- Ties the two side walls of a small robot together at the front and holds its two forward sensors.
- Datum: the front plane of the walls' slots; heights from the floor, in mm.
- Walls: 73 apart, 3 thick. Slots 11.4 high, centred at 17.6, running 3.2 back. Inside each wall a rib, 7.7 to 25.3 high, has crush ribs that reach to 2.9 behind the datum.
- Ultrasonic module: two cans, 16 diameter and 12 long, 26 apart at height 43.3, standing 2 proud of the datum.
- Line sensor board: nose 31.6 × 1.6 at height 11.5, front edge 1.9 ahead of the datum, 3 mm hole 11.4 behind that edge.
- Collision: 25 N rearward at height 43.3.
- Fitted by pupils without tools; 5,000 a year.

Fitting without tools calls for snaps, so the plate is moulded in ABS, with two barbed prongs at each end. Inside the wall a prong is 0.8 to 1 mm thick, so it can give the 0.3 mm that its barb needs. That strains it about 4 %, acceptable for few insertions. A stiff tongue between the prongs carries the load. The plate is 3 mm thick, so the walls' crush ribs take up its play.

The head stands on a neck 29.6 mm wide. The collision bends it with 25 × 18 = 450 N·mm, or 10 MPa.

Each 16.2 mm eye has three crush ribs that bite 0.1 mm into the can, and a rib between the cans sets the module's depth. The slot narrows from 32.5 to 31.9 mm to guide the board in. A sprung tongue hooks 0.4 mm into the board's hole; its hook is formed through the slot, so the mould needs no slide.

The part in build123d (millimetres):

```python
"""Face plate. Drawn from the front, with its back on z = 0 and y the height above the floor."""

import math
from build123d import *

WALL = 3  # this plate and the two side walls
DRAFT = 1
EDGE = 0.4  # radius of the edges that a hand meets
PLAY = 0.2  # between mouldings
LEAD_IN = 0.4  # chamfer where a piece enters
CRUSH, CRUSH_R = 0.1, 0.5  # how far a crush rib stands into what it grips, and its radius
INNER = 36.5  # from the middle to a side panel's inner face
OUTER = INNER + WALL
PCB = 1.6
FACE_Y = -79
BAR = (7.7, 25.3)
NECK_HALF, NECK_TOP, NECK_R = 14.8, 29.2, 0.6
HEAD_TOP, TEMPLE, TEMPLE_R, CHEEK = 56.7, (29.2, 49.7), 4, (25, 35.5)
EYE_PITCH, EYE_Z, EYE_D = 26, 43.3, 16.2
SLOT_Z, SLOT_W, SLOT_H = 11.5, 35, 2
FRAME_W, FRAME_H, FRAME_OUT = 37.6, 4.8, 1.9
TAB_Z, TAB_H, PRONG_OUT, PRONG_HEAD, BARB = 17.6, 11.2, 2.3, 1.9, 0.3
PRONG_T, PRONG_NECK, PRONG_GAP = 1, 0.8, 1.2  # inside the side panel a prong is thin enough to spring, and stands clear of the tongue
SONAR_STOP, SONAR_STOP_T = (37.5, 47), 1.6  # a rib between the cans, on which the sonar's board stops
CLIP_W, CLIP_T, CLIP_BARB, CLIP_BARB_W, CLIP_NOSE = 5, 1, 0.4, 1.6, 2.2  # a tongue that hooks into the line sensor's middle hole
SONAR_CAN_D = 16
SONAR_CAN_L = 12
SONAR_PROUD = 2
LINE_Y = FACE_Y - FRAME_OUT
LINE_PITCH = 12
LINE_NOSE_W = 31.6
LINE_HOLE = 11.4
LINE_HOLE_D = 3


def rounded(*corners):
    """A polygon through (x, y) or (x, y, radius)."""
    with BuildSketch() as shape:
        Polygon(*[c[:2] for c in corners], align=None)
        for x, y, radius in (c for c in corners if len(c) == 3):
            fillet(shape.vertices().sort_by_distance((x, y, 0))[0], radius)
    face = shape.face()
    return face if face.normal_at().Z > 0 else -face


def both_sides(*corners):
    """The corners of a right half, followed by their mirror images."""
    return [*corners, *[(-c[0], *c[1:]) for c in reversed(corners)]]


def drafted(sketch, height, angle=DRAFT):
    """A sketch on z = 0 raised to that height, with all its sides leaning in."""
    with BuildPart() as body:
        extrude(sketch, height, dir=(0, 0, 1))
        draft(body.faces() - body.faces().filter_by(Plane.XY), Plane.XY, angle)
    return body.part


def strip(a, b, width):
    """A band with round ends from a to b."""
    with BuildSketch() as band:
        with Locations(((a[0] + b[0]) / 2, (a[1] + b[1]) / 2)):
            SlotCenterToCenter(math.dist(a, b), width, rotation=math.degrees(math.atan2(b[1] - a[1], b[0] - a[0])))
    return band.sketch


def crush_rib(length):
    """A round rib along z with a tapered start."""
    with BuildPart() as rib:
        with BuildSketch(Plane.XZ):
            Polygon((0, 0), (CRUSH_R / 2, 0), (CRUSH_R, 0.8), (CRUSH_R, length), (0, length), align=None)
        revolve(axis=Axis.Z)
    return rib.part


def clip_reach():
    """From the face plate's back to where the line sensor's hole is as wide as the clip's barb."""
    return LINE_Y + LINE_HOLE - FACE_Y - WALL - math.sqrt(LINE_HOLE_D ** 2 - CLIP_BARB_W ** 2) / 2


def clip_wedge():
    """The clip's taper as seen from above, carried on through the bar."""
    hook = -clip_reach()
    flare = (CLIP_W - CLIP_BARB_W) / 2 / -(hook + 0.5)
    with BuildPart() as wedge:
        with BuildSketch(Plane.XZ):
            add(rounded(*both_sides((CLIP_W / 2 + WALL * flare, WALL), (CLIP_BARB_W / 2, hook + 0.5), (CLIP_BARB_W / 2 - 0.2, hook - CLIP_NOSE))))
        extrude(amount=BAR[1], both=True)
    return wedge.part


tip, top = OUTER + PRONG_OUT, TAB_H / 2
with BuildPart() as plate:
    with BuildSketch(mode=Mode.PRIVATE) as outline:
        with BuildLine():
            Polyline((0, BAR[0]), (INNER - PLAY / 2, BAR[0]), (INNER - PLAY / 2, BAR[1]), (NECK_HALF, BAR[1]), (NECK_HALF, NECK_TOP))
            ThreePointArc((NECK_HALF, NECK_TOP), CHEEK, TEMPLE)
            mirror(about=Plane.YZ)
            ThreePointArc(TEMPLE, (0, HEAD_TOP), (-TEMPLE[0], TEMPLE[1]))
        make_face()
        fillet(outline.vertices().group_by(Axis.Y)[-1], TEMPLE_R)
        fillet([v for v in outline.vertices() if math.isclose(abs(v.X), NECK_HALF)], NECK_R)
    add(drafted(outline.sketch, WALL))
    fillet(plate.faces().sort_by(Axis.Z)[-1].edges(), EDGE)
    # At each end two barbed prongs, and between them a stiff tongue that carries the plate
    stiff = top - PRONG_T - PRONG_GAP
    prong = [(INNER - 1, top), (OUTER + PLAY / 2, top), (OUTER + PLAY / 2 + BARB, top + BARB + PLAY / 2), (tip, top - 0.3), (tip, top - PRONG_HEAD),
             (OUTER + 0.9, top - PRONG_HEAD), (OUTER + PLAY, top - PRONG_NECK), (INNER + 0.3, top - PRONG_T, 0.8), (INNER - 1, top - PRONG_T - 0.9)]
    for side in (-1, 1):
        for way in (-1, 1):
            extrude(rounded(*[(side * x, TAB_Z + way * z, *r) for x, z, *r in prong]), WALL - EDGE / 2)
        with BuildSketch(Plane.XZ.offset(-TAB_Z)):
            add(rounded(*[(side * x, z) for x, z in ((INNER - 1, 0), (OUTER - 1, 0), (OUTER - 1, WALL - LEAD_IN), (OUTER - 2 + LEAD_IN, WALL), (INNER - 1, WALL))]))
        extrude(amount=stiff, both=True)
    # Eyes: three crush ribs in each grip the sonar's cans
    with Locations(*[(side * EYE_PITCH / 2, EYE_Z) for side in (-1, 1)]):
        with Locations(Rot(180, 0, 0)):
            CounterSinkHole(EYE_D / 2, EYE_D / 2 + 0.4, WALL, 90)
        with Locations((0, 0, 0.4)):
            with PolarLocations(SONAR_CAN_D / 2 - CRUSH + CRUSH_R, 3, start_angle=90):
                add(crush_rib(WALL - 0.4))
    extrude(-strip((0, SONAR_STOP[0]), (0, SONAR_STOP[1]), SONAR_STOP_T).face(), SONAR_CAN_L - SONAR_PROUD - WALL, taper=DRAFT / 2)
    # Framed slot: wide at the front, it narrows inside, where four crush ribs grip the line sensor's board
    with BuildSketch(Plane.XY.offset(WALL)):
        with Locations((0, SLOT_Z)):
            RectangleRounded(FRAME_W, FRAME_H, 0.6)
    extrude(amount=FRAME_OUT, taper=DRAFT)
    tight = (LINE_NOSE_W + 2 * PLAY - 0.1, PCB + PLAY)
    for z, size in ((0, (tight[0] + 0.6, tight[1] + 0.6)), (LEAD_IN, tight), (WALL, tight), (WALL + FRAME_OUT, (SLOT_W, SLOT_H))):
        with BuildSketch(Plane.XY.offset(z)):
            with Locations((0, SLOT_Z)):
                Rectangle(*size)
    loft(ruled=True, mode=Mode.SUBTRACT)
    with Locations((0, SLOT_Z, 0.2)):
        with GridLocations(2 * LINE_PITCH, PCB + 2 * (CRUSH_R - CRUSH), 2, 2):
            add(crush_rib(WALL - 0.2))
    # Tapered tongue over the board: its barb drops into the middle hole, and its hook is moulded through the slot
    board, hook, end = SLOT_Z + PCB / 2, -clip_reach(), -clip_reach() - CLIP_NOSE
    with BuildSketch(Plane.YZ, mode=Mode.PRIVATE) as side_view:
        add(rounded((board + PLAY / 2, LEAD_IN), (board + 0.02, hook), (board - CLIP_BARB, hook), (board - CLIP_BARB, hook - 0.5), (board + 0.3, end),
                    (board + CLIP_T - 0.1, end), (board + PLAY / 2 + CLIP_T, 0), (board + PLAY / 2 + CLIP_T, LEAD_IN)))
    add(extrude(side_view.sketch, CLIP_W, both=True, mode=Mode.PRIVATE) & clip_wedge())

result = plate.part
```
